The flange stays on a robot's wrist with the lead, while a gripper module twists into it. Datum: the module's rim plane z = 0; the lead leaves at 90°.

- Wrist: ISO 9409-1-50-4-M6, recess 31.5 H7, four M6 x 12 cap screws.
- Module: collar of radius 15.65 to 17.75, 5 high, open from 76 to 118°. Five lugs, 72° apart, reach radius 19.25; each spans 14°, with its underside at z = 2.66 ± 0.09. They turn 15° to lock, the first from 255 to 270°, and should end slightly tight.
- Two M3 x 12 lock screws at z = 3.9, at 243 and 297°, enter the collar.
- Contact board 28 x 1.6, lower face at z = 0.4; two M2 screws on a radius of 11.5, at 190 and 350°.
- Lead 5.8 across, held by a bar with two M2.5 screws 11 apart.
- Worst lug: about 21 N from the load. Diameter up to 70.
- Three-axis mills only. 1,500 a year.

An h7 spigot and ledges held to 0.03 call for cut metal. The flange is turned from 6061-T6 bar, then milled from both faces. The two lock screws' holes are drilled and tapped from the rim, which takes two more clampings on the same mills. At 1,500 a year, casting tools would not save this machining.

It is 63 across and 11 thick, with a spigot 6 high. Counterbores 6.4 deep sink the M6 heads 0.4 under the module's face and leave 4.6 of metal.

The ledges lie at z = 2.74, which makes the lugs 0.08 tight at mid tolerance. At z = 2.7 they would be only 0.04 tight, which the lugs' 0.09 and the ledges' 0.03 would spread from 0.08 loose to 0.16 tight. The higher ledges alone still allow 0.04 loose to 0.2 tight. The module's designer is therefore asked to hold the lugs to 0.04 by correcting their mould, which leaves them 0.01 to 0.15 tight. Until that is done, a module can end loose. Each lug bears on a strip 1.35 wide. Windows from the wrist face let a three-axis cutter reach the ledges, and the wrist then covers them.

The collar's groove is 5.5 deep, but the lead's channel has its floor at 3.4. The groove therefore stops on both sides of the channel. The bridge left there fits only the collar's gap, so the module enters one way.

The channel flares outward so that the lead can bend to either side. The lock screws' heads sink 0.3 below the rim.

The part in CadQuery (millimetres):

```python
"""Flange. The module's rim plane, z = 0 in the brief, lies at z = 56.4 here."""

from math import asin, atan2, cos, degrees, radians, sin, tan
import cadquery as cq

BODY_R = 31.5
MODULE_TOP = 56.4
WRIST_Z = 67.4
FRONT = 270
INDEX_ANGLE = -2.5
SPIGOT_D, SPIGOT_H, BORE_D = 31.5, 6, 19
WRIST_PCD, BOLT_D, BOLT_EDGE, BOLT_ANGLES = 50, 7, 0.2, (45, 135, 225, 315)
BOLT_HEAD_D, BOLT_HEAD_DEPTH = 10.5, 6.4  # counterbore for the wrist screws, ISO 4762 M6 x 12, whose heads pass the lugs by 0.75
DOWEL_D, DOWEL_DEPTH, DOWEL_RUN_OUT, DOWEL_ANGLES = 6, 5.7, 0.6, (0, 180, 270)
EYE_D, EYE_R, EYE_ANGLES = 4, 28.6, (20, 160)
SCALLOP_R, SCALLOP_AT, SCALLOP_DEPTH, SCALLOP_BLEND = 4.3, 30.1, 3, 2
CHANNEL_W, CHANNEL_Z, CHANNEL_FILLET, FLARE_R, FLARE_Y, FLARE_ARC = 6.4, 59.8, 2.3, 9, 18.6, 115
POCKET_W, POCKET_FRONT, POCKET_BACK, POCKET_R, CLAMP_Z = 16, 5.5, 13.4, 2.5, 64.9
CLAMP_X = 5.5
CLAMP_Y = 10.2
INDEX_R, INDEX_DEPTH = 1.6, 0.2
EDGE = 0.3
LUGS = 5
TWIST = 15
LUG_Z, LUG_PINCH = MODULE_TOP + 2.66, 0.08  # the lugs' undersides, and how tight they end at mid tolerance: lugs held to 0.04 and ledges to 0.03 can't end loose
LEDGE_Z = LUG_Z + LUG_PINCH
WINDOW_IN, WINDOW_OUT, WINDOW_CORNER, WINDOW_HALF = 15.9, 20.3, 1.6, 7.6
LEAD_IN = 0.6
GROOVE_IN, GROOVE_OUT, GROOVE_DEPTH = 15.4, 17.9, 5.5
GROOVE_R = (GROOVE_IN + GROOVE_OUT) / 2
GAP_FROM, GAP_TO = 76, 118  # the key: the collar's one gap must pass the bridge that is left in the groove under the cable
GROOVE_FROM, GROOVE_TO = GAP_TO - TWIST - 0.5, GAP_FROM + 360.5
LOCK_ANGLES, LOCK_Z, LOCK_HEAD_D, LOCK_HEAD_H, LOCK_BORE, LOCK_SUNK = (FRONT - 27, FRONT + 27), 60.3, 5.5, 3, 6, 0.3
LOCK_D = 3
LOCK_HEAD_R = BODY_R - LOCK_SUNK - LOCK_HEAD_H
DRILL_POINT = tan(radians(31))
LOCK_SEAT_R = LOCK_HEAD_R + (LOCK_BORE - LOCK_HEAD_D) / 2 * DRILL_POINT
CONTACT_POCKET_R = 14.1
CONTACT_POCKET_H = 2
CONTACT_SCREW_R, CONTACT_SCREW_ANGLES, CONTACT_THREAD, CONTACT_DRILL = 11.5, (190, 350), 4.5, 5.5


def polar(r, angle):
    return (r * cos(radians(angle)), r * sin(radians(angle)))


def rod(d, z0, z1, *places):
    """A plain cylinder between two heights."""
    return cq.Workplane("XY", origin=(0, 0, z0)).pushPoints(places).circle(d / 2).extrude(z1 - z0)


def sector(r0, r1, start, end, z, corner, grow=0):
    """A piece of a ring between two angles, grown by a margin all round."""
    r0, r1, middle = r0 - grow, r1 + grow, (start + end) / 2
    spread0, spread1 = degrees(asin(grow / r0)), degrees(asin(grow / r1))
    wire = (
        cq.Workplane("XY", origin=(0, 0, z))
        .moveTo(*polar(r0, start - spread0))
        .lineTo(*polar(r1, start - spread1))
        .threePointArc(polar(r1, middle), polar(r1, end + spread1))
        .lineTo(*polar(r0, end + spread0))
        .threePointArc(polar(r0, middle), polar(r0, start - spread0))
        .close()
        .val()
    )
    return cq.Workplane(obj=wire.fillet2D(corner + grow, wire.Vertices())).toPending()


def window_plan(k, z, entry=False, grow=0):
    """A bayonet window: all of it, or only the slot through which the lug enters."""
    a = FRONT + 360 / LUGS * k
    return sector(WINDOW_IN, WINDOW_OUT, a - TWIST - WINDOW_HALF, a - TWIST + WINDOW_HALF if entry else a + WINDOW_HALF, z, WINDOW_CORNER, grow)


def groove_plan(z, grow=0):
    """The collar's groove, which stops on both sides of the cable."""
    r0, r1, middle = GROOVE_IN - grow, GROOVE_OUT + grow, (GROOVE_FROM + GROOVE_TO) / 2
    return (
        cq.Workplane("XY", origin=(0, 0, z))
        .moveTo(*polar(r1, GROOVE_FROM))
        .threePointArc(polar(r1, middle), polar(r1, GROOVE_TO))
        .tangentArcPoint(polar(r0, GROOVE_TO), relative=False)
        .threePointArc(polar(r0, middle), polar(r0, GROOVE_FROM))
        .tangentArcPoint(polar(r1, GROOVE_FROM), relative=False)
        .close()
    )


def mouth(plan):
    """The lead-in round an opening in the flange's module face; the plan is grown by 2 * LEAD_IN and lies as far below the face."""
    return plan.extrude(3 * LEAD_IN).faces(">Z").edges().chamfer(2 * LEAD_IN)


def scallop_blend():
    """The centre of the radius by which a scallop runs out into the rim; x points outward through the eye."""
    r = BODY_R - SCALLOP_BLEND + 0.4
    x = (r ** 2 + SCALLOP_AT ** 2 - (SCALLOP_R + SCALLOP_BLEND) ** 2) / (2 * SCALLOP_AT)
    return x, (r ** 2 - x ** 2) ** 0.5


def scallop(z):
    """The recess round an eye for a cable tie."""
    x, y = scallop_blend()
    lean = degrees(atan2(-y, SCALLOP_AT - x))
    touch_x, touch_y = polar(SCALLOP_BLEND, lean)
    mid_x, mid_y = polar(SCALLOP_BLEND, lean / 2)
    return (
        cq.Workplane("XY", origin=(0, 0, z))
        .moveTo(x + 5, -y)
        .lineTo(x + SCALLOP_BLEND, -y)
        .threePointArc((x + mid_x, -y - mid_y), (x + touch_x, -y - touch_y))
        .threePointArc((SCALLOP_AT - SCALLOP_R, 0), (x + touch_x, y + touch_y))
        .threePointArc((x + mid_x, y + mid_y), (x + SCALLOP_BLEND, y))
        .lineTo(x + 5, y)
        .close()
        .extrude(SCALLOP_DEPTH)
    )


def channel():
    """The cable's way out, which flares so that the cable can bend to either side."""
    half, far = CHANNEL_W / 2, BODY_R + 6

    def flare(turn):
        dx, dy = polar(FLARE_R, 180 - turn)
        return half + FLARE_R + dx, FLARE_Y + dy

    end_x, end_y = flare(FLARE_ARC)
    run_x, run_y = polar(12, 90 - FLARE_ARC)
    return (
        cq.Workplane("XY", origin=(0, 0, CHANNEL_Z))
        .lineTo(half, 0)
        .lineTo(half, FLARE_Y)
        .threePointArc(flare(FLARE_ARC / 2), (end_x, end_y))
        .lineTo(end_x + run_x, end_y + run_y)
        .lineTo(far, far)
        .lineTo(0, far)
        .close()
        .extrude(WRIST_Z + SPIGOT_H - CHANNEL_Z)
        .mirror("YZ", union=True)
        .edges("<Z")
        .filter(lambda e: 1 < e.Center().y < BODY_R - 2)
        .fillet(CHANNEL_FILLET)
    )


def lock_hole(angle):
    """The stepped hole for a lock screw, from the rim to the groove."""
    return (
        cq.Workplane("XZ", origin=(0, 0, LOCK_Z))
        .polyline([
            (GROOVE_R, 0), (GROOVE_R, LOCK_D / 2),
            (LOCK_SEAT_R - (LOCK_BORE - LOCK_D) / 2 * DRILL_POINT, LOCK_D / 2),
            (LOCK_SEAT_R, LOCK_BORE / 2), (BODY_R, LOCK_BORE / 2), (BODY_R, 0),
        ])
        .close()
        .revolve(360, (0, 0), (1, 0))
        .rotate((0, 0, 0), (0, 0, 1), angle)
    )


top, spigot, bore = WRIST_Z + SPIGOT_H, SPIGOT_D / 2, BORE_D / 2
pocket = MODULE_TOP + CONTACT_POCKET_H
flange = (
    cq.Workplane("XZ")
    .polyline([
        (bore, pocket), (CONTACT_POCKET_R, pocket), (CONTACT_POCKET_R, MODULE_TOP + EDGE), (CONTACT_POCKET_R + EDGE, MODULE_TOP),
        (BODY_R - EDGE, MODULE_TOP), (BODY_R, MODULE_TOP + EDGE), (BODY_R, WRIST_Z - EDGE), (BODY_R - EDGE, WRIST_Z),
        (spigot, WRIST_Z), (spigot, top - EDGE), (spigot - EDGE, top), (bore + EDGE, top), (bore, top - EDGE),
    ])
    .close()
    .revolve(360, (0, 0), (0, 1))
)

mouth_z = MODULE_TOP - 2 * LEAD_IN
flange = (
    flange
    .cut(groove_plan(MODULE_TOP).extrude(GROOVE_DEPTH))
    .cut(mouth(groove_plan(mouth_z, grow=2 * LEAD_IN)))
)
for k in range(LUGS):
    flange = (
        flange
        .cut(window_plan(k, LEDGE_Z).extrude(WRIST_Z - LEDGE_Z))
        .cut(window_plan(k, MODULE_TOP, entry=True).extrude(LEDGE_Z - MODULE_TOP))
        .cut(mouth(window_plan(k, mouth_z, entry=True, grow=2 * LEAD_IN)))
    )

flange = flange.cut(channel())
for z, back in ((CLAMP_Z, POCKET_BACK), (WRIST_Z, spigot + 4)):  # room for the cable clamp
    flange = flange.cut(
        cq.Workplane("XY", origin=(0, (POCKET_FRONT + back) / 2, z))
        .rect(POCKET_W, back - POCKET_FRONT)
        .extrude(top - z)
        .edges("|Z")
        .fillet(POCKET_R)
    )
flange = flange.cut(rod(2.5, MODULE_TOP, CLAMP_Z, (-CLAMP_X, CLAMP_Y), (CLAMP_X, CLAMP_Y)))

contact_screws = [polar(CONTACT_SCREW_R, a) for a in CONTACT_SCREW_ANGLES]
flange = (
    flange
    .cut(rod(2, pocket, pocket + CONTACT_THREAD, *contact_screws))
    .cut(rod(1.6, pocket, pocket + CONTACT_DRILL, *contact_screws))
)

wrist_face = cq.Workplane("XY", origin=(0, 0, WRIST_Z))
module_face = cq.Workplane(cq.Plane(origin=(0, 0, MODULE_TOP), xDir=(1, 0, 0), normal=(0, 0, -1)))
dowels = [polar(WRIST_PCD / 2, a) for a in DOWEL_ANGLES]
flange = (
    flange
    .copyWorkplane(wrist_face)
    .pushPoints([polar(WRIST_PCD / 2, a) for a in BOLT_ANGLES])
    .cskHole(BOLT_D, BOLT_D + 2 * BOLT_EDGE, 90)
    .copyWorkplane(module_face)
    .pushPoints([polar(WRIST_PCD / 2, -a) for a in BOLT_ANGLES])
    .cskHole(BOLT_HEAD_D, BOLT_HEAD_D + 2 * BOLT_EDGE, 90, BOLT_HEAD_DEPTH)
    .copyWorkplane(wrist_face)
    .pushPoints(dowels)
    .cskHole(DOWEL_D, DOWEL_D + 2 * EDGE, 90, DOWEL_DEPTH)
    .pushPoints(dowels)
    .hole(DOWEL_D - 0.2, DOWEL_DEPTH + DOWEL_RUN_OUT)
)

for a in EYE_ANGLES:
    for z in (MODULE_TOP, WRIST_Z - SCALLOP_DEPTH):
        flange = flange.cut(scallop(z).rotate((0, 0, 0), (0, 0, 1), a))
flange = flange.cut(rod(EYE_D, MODULE_TOP, WRIST_Z, *[polar(EYE_R, a) for a in EYE_ANGLES]))
flange = flange.cut(rod(2 * INDEX_R, MODULE_TOP, WRIST_Z, polar(BODY_R - INDEX_DEPTH + INDEX_R, INDEX_ANGLE)))
for a in LOCK_ANGLES:
    flange = flange.cut(lock_hole(a))

result = flange
```
